Background: the cover closes the head of a soda maker and guides the round button that the user presses. Datum: the bottle's axis at the cover's upper face, y to the rear, depths downward.

- It lies flush in a rebate of the head, 2.5 mm deep: 89 mm across round the datum, a 77 mm waist, and a rear round of 41.8 mm radius at y 104.
- Head towers end 14.5 mm down at (±26.5, 53). 3.5 mm screws come up through them.
- Button: 66.3 mm across at 21 mm depth, 65.8 mm at the top; slides down 16 mm. Two rails on it, at x ±33 to ±36.5, must stop 21 mm down. They press up with 2 N all the time.
- A lever 16 mm wide reaches the button from the rear. Its top is 5.5 mm down at rest, and it swings downward.
- The front edge may rise 0.3 mm at most.
- Visible, pale blue, indoors at 5 to 40 °C. Yearly need: 100,000.

A steady 2 N doesn't sound like much, but it acts 53 mm ahead of the only two screws and never stops, so creep decides the shape. I mould the cover in ABS, 2.5 mm thick, and run two ribs, 1.5 mm thick and 10 mm deep, from the button's sleeve back through both screw bosses. I estimate that the front edge rises 0.15 mm at first and 0.3 mm after creep, which is right at the limit and has to be tested.

The sleeve reaches 21 mm down, so its lower edge is the stop for the rails. Its bore tapers with the button and leaves 0.25 mm a side at rest. A notch at the rear, 19 mm wide at its lower edge, lets the lever through with at least 1.3 mm on either side.

The bosses take the screws from below, so nothing shows on top. The outline is 0.2 mm smaller than the rebate all round. Sleeve, ribs and bosses all point down, and the mould opens in a straight line.

The model, in CadQuery:

```python
"""Top cover."""

from math import radians, sqrt, tan
import cadquery as cq

WALL, RIB, FINE_DRAFT, PLAY = 2.5, 1.5, 0.6, 0.25
SPAN = 104  # from the bottle's axis to the centre of the rear round
PILOT = 2.9
BOSS_D = 7.6
HEAD_R = 46
RIM = 1.5
REAR_R = 43.3
WAIST_W = 80
WAIST_BLEND = 60
COVER_SCREWS = [(-26.5, 53), (26.5, 53)]
COVER_BOSS_H = 12
COVER_RIB_Y, COVER_RIB_L, COVER_RIB_H = 76, 112, 10  # two ribs run from the sleeve through the bosses, and hold the front down against the push of the button's rails
TOP_R = 33.5
TOP_H = 55.5
TOP_PROUD = 0.5
SLEEVE_H = 21
LEG_H = TOP_H - TOP_PROUD - SLEEVE_H
LEVER_W = 16


def lean(height, angle=FINE_DRAFT):
    return abs(height) * tan(radians(angle))


def post(d, z0, z1, x=0, y=0):
    """A drafted boss or cored hole, d across at z0 and narrower toward z1."""
    cone = cq.Solid.makeCone(
        d / 2,
        d / 2 - lean(z1 - z0),
        abs(z1 - z0),
        cq.Vector(x, y, z0),
        cq.Vector(0, 0, z1 - z0),
    )
    return cq.Workplane(obj=cone)


def rib(x, y, width, length, z0, z1):
    """A drafted rib or slot, width by length at z0 and narrower toward z1."""
    root = cq.Plane(origin=(x, y, z0), xDir=(1, 0, 0), normal=(0, 0, z1 - z0))
    return cq.Workplane(root).rect(width, length).extrude(abs(z1 - z0), taper=FINE_DRAFT)


def head_plate(inset, thickness):
    """Rear round, waist and drum, extruded down."""
    rear_r = REAR_R - inset
    half_w = WAIST_W / 2 - inset
    blend = WAIST_BLEND + inset

    # the blend touches the waist's side at blend_y and the rear round at (touch_x, touch_y)
    drop = sqrt((rear_r + blend) ** 2 - (half_w + blend) ** 2)
    blend_y = SPAN - drop
    touch_x = (half_w + blend) * rear_r / (rear_r + blend)
    touch_y = SPAN - drop * rear_r / (rear_r + blend)

    waist = (
        cq.Workplane("XY")
        .moveTo(-half_w, 0)
        .lineTo(half_w, 0)
        .lineTo(half_w, blend_y)
        .tangentArcPoint((touch_x, touch_y), relative=False)
        .threePointArc((0, SPAN + rear_r), (-touch_x, touch_y))
        .tangentArcPoint((-half_w, blend_y), relative=False)
        .close()
        .extrude(-thickness)
    )
    drum = cq.Workplane("XY").circle(HEAD_R - inset).extrude(-thickness)
    return waist.union(drum)


bore = 2 * (TOP_R + PLAY - lean(LEG_H))

cover = head_plate(RIM + 0.2, WALL).union(post(bore + 3.8, -WALL, -SLEEVE_H))
for x, _ in COVER_SCREWS:
    cover = cover.union(rib(x, COVER_RIB_Y, RIB, COVER_RIB_L, -WALL, -WALL - COVER_RIB_H))
cover = cover.cut(post(bore, -SLEEVE_H, 0))
cover = cover.cut(rib(0, TOP_R, LEVER_W + 3, 10, -SLEEVE_H, -4))
for x, y in COVER_SCREWS:
    cover = cover.union(post(BOSS_D, -WALL, -WALL - COVER_BOSS_H, x, y))
    cover = cover.cut(post(PILOT, -WALL - COVER_BOSS_H, -2, x, y))

result = cover
```
